A 24.6 kg spraying drone lands on two runners in grass and stubble. This is one runner.

Datum: the runner's midpoint, y along it, z up.

- Two legs of 20 mm 6061 tube stand on it at y = ±96, leaning 20°. Their ends are coped for a 16 mm round and welded on; the frame is then solution-treated and aged.
- Foam feet with a 15 mm bore push on from the ends and cover y = 130 to 236 on both sides.
- A brace is bolted with M3 at y = 248 on one end, its bolt 20° above level, square to the legs' lean. The same runner must serve left and right.
- Nose-first landing on the feet at 3 g: 362 N on each runner, taken as 400 N upward at y = 236.
- The ends must ride over stubble and clods, and drain after the quench.
- 200 a year, outdoors.

The copes and feet call for a 16 mm round, so the wall is the main choice. The foot's load acts 130 mm beyond the leg's weld: 400 N x 0.13 m = 52 N m. With a 2.5 mm wall the section modulus is 312 mm³ and the stress 167 MPa. A 1.5 mm wall would see 229 MPa, almost the 240 MPa that aged 6061 guarantees.

The tube is bent soft and gets its strength with the welded frame. Its straight part is 512 mm long, so that feet and brace sit on straight tube. Each end then turns up 27° on a 45 mm radius and runs on for 38 mm, which lifts its axis 22 mm over the stubble. The ends stay open for the quench.

Both ends have the 3.4 mm brace hole at the legs' lean, so turning the runner round makes it left or right.

The part in CadQuery (millimetres):

```python
"""Skid."""

import math
import cadquery as cq


def sin(degrees):
    return math.sin(math.radians(degrees))


def cos(degrees):
    return math.cos(math.radians(degrees))


CLEAR = {3: 3.4, 4: 4.5, 5: 5.5}  # clearance holes
SPLAY = 20
SKID_D, SKID_WALL = 16, 2.5
SKID_STRAIGHT, SKID_BEND_R, SKID_RISE, SKID_TIP = 256, 45, 27, 38
BRACE_FOOT = 248


def bend(angle):
    """The point on the +y bend, angle degrees along it, as (y, z)."""
    return SKID_STRAIGHT + SKID_BEND_R * sin(angle), SKID_BEND_R * (1 - cos(angle))


mid = bend(SKID_RISE / 2)
end = bend(SKID_RISE)
tip = (end[0] + SKID_TIP * cos(SKID_RISE), end[1] + SKID_TIP * sin(SKID_RISE))

path = (
    cq.Workplane("YZ")
    .moveTo(-tip[0], tip[1])
    .lineTo(-end[0], end[1])
    .threePointArc((-mid[0], mid[1]), (-SKID_STRAIGHT, 0))
    .lineTo(SKID_STRAIGHT, 0)
    .threePointArc(mid, end)
    .lineTo(*tip)
    .wire()
    .val()
)

SKID_END = cq.Plane(
    origin=(0, -tip[0], tip[1]),
    xDir=(1, 0, 0),
    normal=(0, cos(SKID_RISE), -sin(SKID_RISE)),
)  # z into the tube

skid = (
    cq.Workplane(SKID_END)
    .circle(SKID_D / 2)
    .circle(SKID_D / 2 - SKID_WALL)
    .sweep(path)
)

for s in (-1, 1):  # the brace's bolt; both ends are drilled, so one frame serves both sides
    across = cq.Plane(
        origin=(0, s * BRACE_FOOT, 0),
        xDir=(0, 1, 0),
        normal=(cos(SPLAY), 0, sin(SPLAY)),
    )
    skid = skid.cut(cq.Workplane(across).circle(CLEAR[3] / 2).extrude(SKID_D, both=True))

result = skid
```
